The tow hitch of a mobile robot hangs on an upright column of two steel plates, 56 apart. Design the foot that joins them and holds the lower bearing's journal.

Datum: the journal's axis, u rearward. The journal is a steel stub, 20 across with a 20.04 press seat, and it must end up in line with another one at the top of the column, whose press seat lies 341 higher. The bearing's middle is 9 below your underside. The plates reach from u -64 to 18 here, with clearance holes for M6 at u -44 and -18 and 6 mm dowels at u -57 and 10, all 8 above your underside. A spring post with an M8 stud stands on top at u -54 and pulls with up to 93 N.

With the hitch at its full pull, the bearing takes 670 N sideways. One per robot, 100 a year.

What matters is the stub's alignment, and that depends on how firmly this foot sits between the plates. A solid block does it: 56 wide to fill the gap, 82 long to match the plates and 16 high. Milled 6061 takes the threads and a reamed bore.

The stub is pressed into the full 16 mm of height. The 670 N act 17 below the block's middle, so the bore sees about 2 + 13 = 15 MPa at its edge, which aluminium bears well. Both mouths are chamfered to start the press fit.

Two M6 threads on each side, 14 deep, clamp the plates. Screws alone would let the column shift within their clearance, so two dowels on each side, 67 apart, fix its angle. Their holes are reamed through plates and block together with the stubs in line. An M8 thread passes right through for the spring's post.

The part in CadQuery (millimetres):

```python
"""Column block. y is u, and z = 0 lies at mid-height, 8 above the underside."""

import cadquery as cq

PITCH = {3: 0.5, 4: 0.7, 5: 0.8, 6: 1, 8: 1.25, 10: 1.5}
LEAD_IN = 0.5
TIGHT = 0.02  # the dowel holes are this much under size
YAW_BEARING = (20, 42, 12)  # 6004-2RS
BLOCK_T = 16
BLOCK_U = (-64, 18)
BLOCK_SCREWS_U = (-44, -18)
BLOCK_DOWELS_U = (-57, 10)
DOWEL_D = 6
DOWEL_SEAT = 9
POST_R = 54
GAP = 56


def tapped(wp, d, depth):
    """A blind thread, and its core hole three pitches deeper."""
    return wp.cboreHole(core_drill(d), d, depth, depth + 3 * PITCH[d])


def core_drill(d):
    return round(d - PITCH[d] + 0.01, 1)


def column_holes(body):
    """The stub's seat, and the threads and dowels that keep the two stubs in line."""
    top = cq.Workplane("XY", origin=(0, 0, BLOCK_T / 2))
    body = body.copyWorkplane(top).pushPoints([(0, 0)]).hole(YAW_BEARING[0])
    body = body.faces("<Z or >Z").edges("%CIRCLE").chamfer(LEAD_IN)
    for s in (1, -1):
        side = cq.Workplane(cq.Plane((s * GAP / 2, 0, 0), (0, 1, 0), (s, 0, 0)))
        body = tapped(body.copyWorkplane(side).pushPoints([(u, 0) for u in BLOCK_SCREWS_U]), 6, 14)
        body = (
            body.copyWorkplane(side)
            .pushPoints([(u, 0) for u in BLOCK_DOWELS_U])
            .hole(DOWEL_D - TIGHT, DOWEL_SEAT)
        )
    return body


part = cq.Workplane("XY", origin=(0, sum(BLOCK_U) / 2, 0)).box(GAP, BLOCK_U[1] - BLOCK_U[0], BLOCK_T)
part = column_holes(part)
part = (
    part.copyWorkplane(cq.Workplane("XY", origin=(0, 0, BLOCK_T / 2)))
    .pushPoints([(0, -POST_R)])
    .hole(8)
)

result = part
```
